- Purpose: carry torque from a small servo's last gear out of the case to a replaceable plastic horn.
- Datum: top of the gear's hub, Z 0.
- Gear: plain 2.98 bore, 1.75 deep. The joint is permanent and may sit at any angle.
- Case: a 3.5 hole, ending at Z 0.5.
- Horn: socket with 20 grooves, module 0.15, 3.3 over the teeth, 2.4 deep. Its floor rests at Z 3.1. An M1.6 x 4 screw through that 1.1 floor holds it.
- Load: 11.6 mN·m, with 2 N sideways at Z 6.4.
- The outer end is handled and open to the air.
- Splined wire can be drawn to order; hobs start at module 0.3.
- 100,000 a year.

One drawn 20-tooth profile does both jobs, so the shaft is a short length of splined C360 wire, turned, drilled and tapped in one holding.

- At the inner end the teeth are turned from 3.3 to 3.0 over 1.5 mm. They bite into the gear's plain bore, which is 0.02 smaller, and need no matching spline there.
- The outer end keeps its full teeth up to Z 3.1, with a 0.4 round that leads the horn on.
- The M1.6 thread is 3.6 deep; the horn screw uses 2.9 of it. Between thread and tooth roots 0.51 of wall remains.
- At the hub's top the side load gives 2 x 6.4 = 13 N·mm, about 8 MPa in that ring.
- Nickel plating protects the exposed brass.

CAD program (CadQuery, mm):

```python
"""Output shaft. Its inner end lies on z = 0, 1.5 below the top of the gear's hub (the brief's Z 0); the horn's end is up."""

from math import acos, cos, pi, radians, sin, tan
import cadquery as cq

SPLINE_TIP = 21.7
SPLINE = (0.15, 20, 0)  # module, teeth, profile shift: 3.3 across
PRESSURE_ANGLE = 20
PINION_THINNING = 0.01


def tip_d(gear):
    module, teeth, shift = gear
    return module * (teeth + 2 + 2 * shift)


def root_d(gear):
    module, teeth, shift = gear
    return module * (teeth - 2.5 + 2 * shift)


SHAFT_STUB = 3.0
OUTPUT_Z = 15.7
HUB_TOP = 2.9
STUB_L = 1.5
SHAFT_Z = OUTPUT_Z + HUB_TOP - STUB_L
SHAFT_L, SPLINE_ROUND = SPLINE_TIP - SHAFT_Z, 0.4
HORN_THREAD, HORN_PITCH, HORN_THREAD_L, THREAD_MOUTH_D = 1.6, 0.35, 3.6, 1.8  # for a screw M1.6 x 4


def polar(r, angle):
    return r * cos(angle), r * sin(angle)


def half_tooth(gear, r):
    """Half the angle that a tooth spans at radius r; below the base circle the flank is radial."""
    module, teeth, shift = gear
    pressure = radians(PRESSURE_ANGLE)
    here = acos(min(1, module * teeth / 2 * cos(pressure) / r))
    thickness = module * (pi / 2 + 2 * shift * tan(pressure)) - PINION_THINNING
    return thickness / (module * teeth) + tan(pressure) - pressure - tan(here) + here


def toothed(gear):
    """The outline of an involute gear, with a tooth on +X."""
    module, teeth, _ = gear
    root, tip = root_d(gear) / 2, tip_d(gear) / 2
    foot = max(root, module * teeth / 2 * cos(radians(PRESSURE_ANGLE)))
    middle = (foot + tip) / 2
    land, half, wide = half_tooth(gear, tip), half_tooth(gear, middle), half_tooth(gear, foot)
    step = 2 * pi / teeth
    outline = cq.Workplane("XY").moveTo(*polar(root, -wide))
    for k in range(teeth):
        at = k * step
        if foot > root:
            outline = outline.lineTo(*polar(foot, at - wide))
        outline = (
            outline.threePointArc(polar(middle, at - half), polar(tip, at - land))
            .threePointArc(polar(tip, at), polar(tip, at + land))
            .threePointArc(polar(middle, at + half), polar(foot, at + wide))
        )
        if foot > root:
            outline = outline.lineTo(*polar(root, at + wide))
        outline = outline.threePointArc(polar(root, at + step / 2), polar(root, at + step - wide))
    return outline.close()


tip, stub = tip_d(SPLINE) / 2, SHAFT_STUB / 2
shaft = (
    cq.Workplane("XZ")
    .moveTo(0, 0)
    .lineTo(stub, 0)
    .lineTo(stub, STUB_L)
    .lineTo(tip, STUB_L)
    .lineTo(tip, SHAFT_L - SPLINE_ROUND)
    .tangentArcPoint((-SPLINE_ROUND, SPLINE_ROUND))
    .lineTo(0, SHAFT_L)
    .close()
    .revolve(360, (0, 0, 0), (0, 1, 0))
    .intersect(toothed(SPLINE).extrude(SHAFT_L))
)

# M1.6 for the horn's screw
shaft = shaft.faces(">Z").workplane(origin=(0, 0, 0)).cskHole(HORN_THREAD, THREAD_MOUTH_D, 90, HORN_THREAD_L)
shaft = shaft.faces(">Z").workplane(origin=(0, 0, 0)).hole(HORN_THREAD - HORN_PITCH)

result = shaft
```
